This is the insulating body round the socket on a solar module's positive lead, for 500,000 modules a year. It enters a standard PV male: 9.7 mm mouth, 5 mm deep, then an 8.1 mm bore to 23 mm. Two loops there pass arms up to 4.4 mm wide and 8.45 mm from the axis, and catch hooks 8 mm behind the mating face. From our tail, with the shoulder at 24 mm, the socket is a 4.9 mm square box with a stop at 20 mm. Its three lances spring out to 2.9 mm from the axis and point back to 26.4 mm; its fingers end near 42.5 mm and take a 4 mm pin. The tail accepts 5.7 mm cable, a rubber seal 9.5 mm across and an M14 x 1.5 nut seating at 12 mm, with twelve inner teeth. A finger mustn't reach live metal, water must stay out, and 70 N mustn't pull the socket loose.

The male fixes the nose: a barrel of 8.0 x 22.5 mm with a 9.2 x 4.5 mm step. A groove in the step, 7.5 mm across and 2 mm wide, holds a ring of 1.5 mm cord, which the mouth squeezes by 27%.

Two arms grow from the body's ribs, 4 mm wide and about 1.5 mm thick. Their hooks must bend in by 0.55 mm to pass the loops. Over 8.4 mm that strains the root by 3 x 1.6 x 0.55/(2 x 8.4²) = 1.9%, which suits unfilled PA6. Their tips taper to half width and find the slots.

The socket slides in from the tail. Its lances open into channels and bear on shoulders at 26.3 mm. These channels thin the wall to about 0.7 mm under the ring groove, the price of a fixed barrel size. A lip, 4.3 mm wide inside between the channels, keeps fingers 4 mm from the socket and guides the pin.

The tail has a tapered seat for the seal, and two pawls that lock the nut.

The part in CadQuery (millimetres):

```python
"""Female housing. The socket slides into a square pocket, and its lances spring out into the channels, before their shoulders."""

import math

import cadquery as cq

DRAFT = 1
BODY_D = 18.8
SLEEVE_D = 12
FEMALE_L = 24
BARREL_D, BARREL_L, STEP_D, STEP_L = 8, 22.5, 9.2, 4.5
BARREL_TIP = FEMALE_L + BARREL_L
GUARD_Z = BARREL_TIP - 4  # a lip keeps fingers off the socket and guides the pin right down to its tip
RING_BORE = 7.5
RING_GROOVE = 2
RING_Z = FEMALE_L + 2.3
THREAD_D = 14
SEAT_Z = 12
RATCHET_R = 7.5
RATCHET_H = 0.55
PAWL_L = 2.5
GLAND_D, GLAND_NOSE, WAY_D = 9.4, (4.3, 7), 7.4  # the sleeve's tapered seat and the cable way
JACKET_Z = 10
PIN_D = 4
CONTACT_PLAY = 0.2
SOCKET_T = 0.4
SOCKET_BORE = 4.1
SOCKET_FLAT = 2.2
SOCKET_W, SOCKET_R = SOCKET_BORE + 2 * SOCKET_T, (SOCKET_BORE - SOCKET_FLAT) / 2
SOCKET_Z = 20
LANCE = [(3.6, 7.5)]
LANCE_Z = GUARD_Z - 8.5
SHOULDER_Z = LANCE_Z - LANCE[0][1] - CONTACT_PLAY
CHANNEL_R, CHANNEL_W = 2.95, 1.45  # in the barrel, for the lances and the fingers' tips
LATCH_X, LATCH_T, LATCH_W, LATCH_HOOK, LATCH_NOSE, LOOP_L = 8.3, 1.4, 4, 0.7, 3.5, 8
LATCH_RAKE = 0.25


def turned(profile):
    """A round body from its (radius, z) outline."""
    return cq.Workplane("XZ").polyline(profile).close().revolve(360, (0, 0, 0), (0, 1, 0))


GLAND_SEAT = [(WAY_D / 2, GLAND_NOSE[1]), GLAND_NOSE, (GLAND_D / 2, 0)]


def housing(nose, rib_end):
    """Gland seat, thread, ratchet pawls, collar and grip ribs; nose goes on from outside to inside."""
    body = turned([*GLAND_SEAT, (THREAD_D / 2, 0), (THREAD_D / 2, SEAT_Z - 0.02), (BODY_D / 2, SEAT_Z + 0.05),
                   (BODY_D / 2, SEAT_Z + 1.6), (SLEEVE_D / 2, SEAT_Z + 2), *nose])
    rib = (
        cq.Workplane("XY", origin=(0, 0, SEAT_Z + 1))
        .polyline([(SLEEVE_D / 2 - 0.5, -LATCH_W / 2 - 0.2), (BODY_D / 2 - 0.3, -LATCH_W / 2),
                   (BODY_D / 2 - 0.3, LATCH_W / 2), (SLEEVE_D / 2 - 0.5, LATCH_W / 2 + 0.2)])
        .close()
        .extrude(rib_end - SEAT_Z - 1)
    )
    r = RATCHET_R - 0.05
    pawl = (
        cq.Workplane("XY", origin=(0, 0, SEAT_Z - PAWL_L))
        .polyline([(r - 1.5, 0), (r - 1.5, -3), (r - 0.8, -3), (r + RATCHET_H, 0)])
        .close()
        .extrude(PAWL_L + 0.5)
    )
    for angle in (0, 180):
        body = body.union(rib.rotate((0, 0, 0), (0, 0, 1), angle))
        body = body.union(pawl.rotate((0, 0, 0), (0, 0, 1), angle + 90))
    return body


def lance_channels():
    length = BARREL_TIP - SHOULDER_Z
    top_w = CHANNEL_W + 2 * length * math.tan(math.radians(DRAFT / 2))
    channel = (
        cq.Workplane("XY", origin=(CHANNEL_R - CHANNEL_W / 2, 0, SHOULDER_Z))
        .rect(CHANNEL_W, CHANNEL_W)
        .workplane(offset=length)
        .rect(top_w, top_w)
        .loft(ruled=True)
    )
    channels = channel
    for angle in (90, 180, 270):
        channels = channels.union(channel.rotate((0, 0, 0), (0, 0, 1), angle))
    return channels


def socket_pocket():
    length = GUARD_Z - JACKET_Z
    growth = length * math.tan(math.radians(DRAFT / 2))
    width, radius = SOCKET_W - 0.05, SOCKET_R + SOCKET_T
    wide = cq.Sketch().rect(width + 2 * growth, width + 2 * growth).vertices().fillet(radius + growth)
    narrow = cq.Sketch().rect(width, width).vertices().fillet(radius)
    return (
        cq.Workplane("XY", origin=(0, 0, JACKET_Z))
        .placeSketch(wide, narrow.moved(cq.Location(cq.Vector(0, 0, length))))
        .loft()
    )


step, tip = FEMALE_L + STEP_L, BARREL_TIP
low, high = RING_Z - RING_GROOVE / 2, RING_Z + RING_GROOVE / 2
catch = FEMALE_L + LOOP_L + 0.4
nose = catch + LATCH_NOSE

# latch arms
latches = (
    cq.Workplane("XZ")
    .polyline([(LATCH_X - LATCH_T - 0.2, FEMALE_L), (LATCH_X, FEMALE_L), (LATCH_X, catch),
               (LATCH_X + LATCH_HOOK, catch - LATCH_RAKE * LATCH_HOOK), (LATCH_X + LATCH_HOOK, catch + 1),
               (LATCH_X - 0.2, nose), (LATCH_X - 1, nose), (LATCH_X - LATCH_T, catch)])
    .close()
    .extrude(LATCH_W / 2, both=True)
    .mirror("YZ", union=True)
)
# their tips taper to half the width, and find the slots
tip_cut = (
    cq.Workplane("YZ")
    .polyline([(LATCH_W / 2, catch + 1), (LATCH_W / 2, nose), (LATCH_W / 4, nose)])
    .close()
    .extrude(BODY_D, both=True)
)
latches = latches.cut(tip_cut).cut(tip_cut.mirror("XZ"))

body = housing([(SLEEVE_D / 2, FEMALE_L), (STEP_D / 2, FEMALE_L), (STEP_D / 2, low - 0.05), (RING_BORE / 2, low),
                (RING_BORE / 2, high), (STEP_D / 2, high + 0.05), (STEP_D / 2, step - 0.1), (BARREL_D / 2, step),
                (BARREL_D / 2, tip - 0.5), (BARREL_D / 2 - 0.2, tip), (PIN_D / 2 + 0.5, tip),
                (PIN_D / 2 + 0.15, GUARD_Z), (PIN_D / 2 + 0.15, SOCKET_Z), (SOCKET_W / 2, SOCKET_Z),
                (WAY_D / 2 - 0.1, SOCKET_Z - 1.3)], FEMALE_L)

result = body.union(latches).cut(socket_pocket()).cut(lance_channels())
```
